- One wheel for both ends of a cleaning robot's track: it is driven at the rear and runs free at the front.
- Belt: T10, 65 wide, 1050 long, on axles 385 mm apart. A rib along its middle is 13 mm wide at the root, 8.5 at the tip and 6.5 deep.
- Datum: the belt's inner edge, outward positive.
- Driven: a shaft with a 27.85 mm collar from 22 to 29.5, then a hexagon 22.05 across flats to 61.6.
- Free: two bearings, 28 outside and 8 wide, at 21.5 to 29.5 and 61.5 to 69.5.
- A fixed bearing nose, 38 mm across, reaches out to 21.
- Torque 9 N m, 18 peak; radial load 450 N.
- Grit, water, and up to 85 °C in the sun.
- 1200 a year.

The belt leaves 1050 − 2 × 385 = 280 mm for the two half turns, so the wheel has 28 teeth. Acetal runs against the belt without rust or grease. The teeth are hobbed in rod, then topped to 87.3 mm, which keeps them parallel over the 70 mm width.

The same hub serves both uses: a bearing seat at each end and a hexagon between. The seats are 27.8 mm, 0.2 under the bearing. From 20 to 85 °C acetal outgrows the steel ring by about 0.17 mm, so some grip remains.

A recess 22 mm deep on the inner side clears the fixed nose by 0.5. Seven milled pockets, 26 deep, lighten the outer side and leave spokes 4 mm wide. Between recess and pockets stands a solid web, 22 mm thick. The rib's groove lies over it, because at 7.5 mm deep it would cut through the 6.6 mm rim anywhere else.

The part in build123d (millimetres):

```python
"""Track wheel: z runs outward from its inner face, which lies at -0.5 from the belt's inner edge."""

import math
from functools import cache
from build123d import *

TRACK_PITCH = 10
WHEEL_TEETH = 28
ROLLER_TEETH = 12
TRACK_W = 65
TRACK_IN = 240
TRACK_CORD = 0.93  # the pitch line above the teeth's land
HOBBED = {  # hobbed in the rod and then topped, the teeth leave T10 grooves 6.6 wide and 2.9 deep
    teeth: dict(module=3, pressure_angle=25, shift=shift, backlash=backlash) for teeth, shift, backlash in ((WHEEL_TEETH, 0.83, 2.3), (ROLLER_TEETH, 0.33, 2.6))
}
GUIDE_GROOVE = (14, 8.8, 7.5)
ROOT_R = 0.8
WHEEL_R, ROLLER_R = (n * TRACK_PITCH / (2 * math.pi) - TRACK_CORD for n in (WHEEL_TEETH, ROLLER_TEETH))
WHEEL_X, WHEEL_L, WHEEL_RIM, WHEEL_SPOKES, SPOKE_W = TRACK_IN - 0.5, 70, 74, 7, 4
GUIDE_Z = TRACK_IN + TRACK_W / 2 - WHEEL_X
HUB_START = 22
HUB_D = 38
HUB_HEX = 22
POCKET_DEPTH = 26
POCKET_R = 5.2
BEARINGS = {"6001": (12, 28, 8, 17.1), "6804": (20, 32, 7, 23.8), "6900": (10, 22, 6, 13.8), "6901": (12, 24, 6, 15.8)}  # stainless, 2RS: bore, outside, width, inner ring
BEARING_GRIP = 0.01
WHEEL_GRIP, ROLLER_GRIP = 0.2, 0.15  # acetal grows away from the rings in the sun; these seats still grip at 85 C
ARM_SEAT, WHEEL_SEAT, ROLLER_BEARING_SEAT = ((BEARINGS[size][1] - grip, BEARINGS[size][2]) for size, grip in (("6901", BEARING_GRIP), ("6001", WHEEL_GRIP), ("6900", ROLLER_GRIP)))
SIDES = (-1, 1)


def polar(r, angle):
    return r * math.cos(math.radians(angle)), r * math.sin(math.radians(angle))


def turned(*corners):
    """Half the section of a round piece, from its corners: (diameter, z) or (diameter, z, chamfer)."""
    spots, points = [Vector(c[0] / 2, 0, c[1]) for c in corners], []
    for k, (corner, spot) in enumerate(zip(corners, spots)):
        beside = (spots[k - 1], spots[(k + 1) % len(spots)])
        points += [spot + (other - spot).normalized() * corner[2] for other in beside] if len(corner) > 2 else [spot]
    return Face(Wire.make_polygon(points))


def vee(r, z, wide, narrow, deep):
    """The corners of the guide's rib or groove, as (radius, z), below the radius r and about z."""
    return (r, z - wide / 2), (r - deep, z - narrow / 2), (r - deep, z + narrow / 2), (r, z + wide / 2)


HUB_SEAT = WHEEL_SEAT[1]


def tooth_gap(teeth, tip, module, pressure_angle, shift, backlash):
    """One groove as the hob leaves it, on the x axis."""
    pitch_r, angle = module * teeth / 2, math.radians(pressure_angle)
    base, root = pitch_r * math.cos(angle), pitch_r - (1.25 - shift) * module
    thick = module * (math.pi / 2 + 2 * shift * math.tan(angle)) - backlash
    involute, start = lambda a: math.tan(a) - a, max(base, root)
    half = lambda r: 180 / teeth - math.degrees(thick / 2 / pitch_r + involute(angle) - involute(math.acos(min(1, base / r))))
    near, far = ([polar(r, s * half(r)) for r in (root, start, (start + tip) / 2, tip + 0.2)] for s in SIDES)
    with BuildSketch(mode=Mode.PRIVATE) as gap:
        with BuildLine():
            for flank in (near, far):
                ThreePointArc(*flank[1:])
                if start > root:
                    Line(*flank[:2])
            RadiusArc(near[0], far[0], -root)
            Polyline(near[-1], (tip + 2, 0), far[-1])
        make_face()
        fillet(gap.vertices().group_by(Axis.X)[0], ROOT_R)
    return gap.sketch


def rim(r):
    """The outside of a wheel or roller, with the groove for the track's rib."""
    return (2 * r, 0, 0.5), *[(2 * radius, z) for radius, z in vee(r, GUIDE_Z, *GUIDE_GROOVE)], (2 * r, WHEEL_L, 0.5)


@cache
def wheel_pocket():
    """The room between two spokes, the first of which lies on the x axis."""
    with BuildSketch(mode=Mode.PRIVATE) as pockets:
        Circle(WHEEL_RIM / 2)
        Circle(HUB_D / 2, mode=Mode.SUBTRACT)
        with PolarLocations(WHEEL_RIM / 2, WHEEL_SPOKES):
            Rectangle(WHEEL_RIM, SPOKE_W, mode=Mode.SUBTRACT)
        fillet(pockets.vertices(), POCKET_R)
    return pockets.faces().sort_by_distance((*polar(HUB_D, 180 / WHEEL_SPOKES), 0))[0]


HUB_BORE = HUB_HEX - 0.5


def wheel_blank():
    """With seats for two 6001 bearings."""
    seat = WHEEL_SEAT[0]
    return round_part(
        (WHEEL_RIM, HUB_START), (WHEEL_RIM, 0, 0.5), *rim(WHEEL_R), (seat, WHEEL_L, 0.5), (seat, WHEEL_L - HUB_SEAT), (HUB_BORE, WHEEL_L - HUB_SEAT),
        (HUB_BORE, HUB_START + HUB_SEAT), (seat, HUB_START + HUB_SEAT), (seat, HUB_START, 0.5),
    )


@cache
def make_track_wheel():
    blank, gap, pocket = wheel_blank(), tooth_gap(WHEEL_TEETH, WHEEL_R, **HOBBED[WHEEL_TEETH]), wheel_pocket()
    with BuildPart() as wheel:
        add(blank)
        with BuildSketch():
            RegularPolygon(HUB_HEX / 2, 6, major_radius=False)  # takes the drive shaft
            with PolarLocations(0, WHEEL_TEETH):
                add(gap)
        extrude(amount=WHEEL_L, mode=Mode.SUBTRACT)
        with BuildSketch(Plane.XY.offset(WHEEL_L)):
            with PolarLocations(0, WHEEL_SPOKES):
                add(pocket)
        extrude(amount=-POCKET_DEPTH, mode=Mode.SUBTRACT)
    return wheel.part


def round_part(*corners, plus=(), less=()):
    with BuildPart() as part:
        revolve(turned(*corners), Axis.Z)
        for extra, mode in ((plus, Mode.ADD), (less, Mode.SUBTRACT)):
            if extra:
                add(extra, mode=mode)
    return part.part


result = make_track_wheel()
```
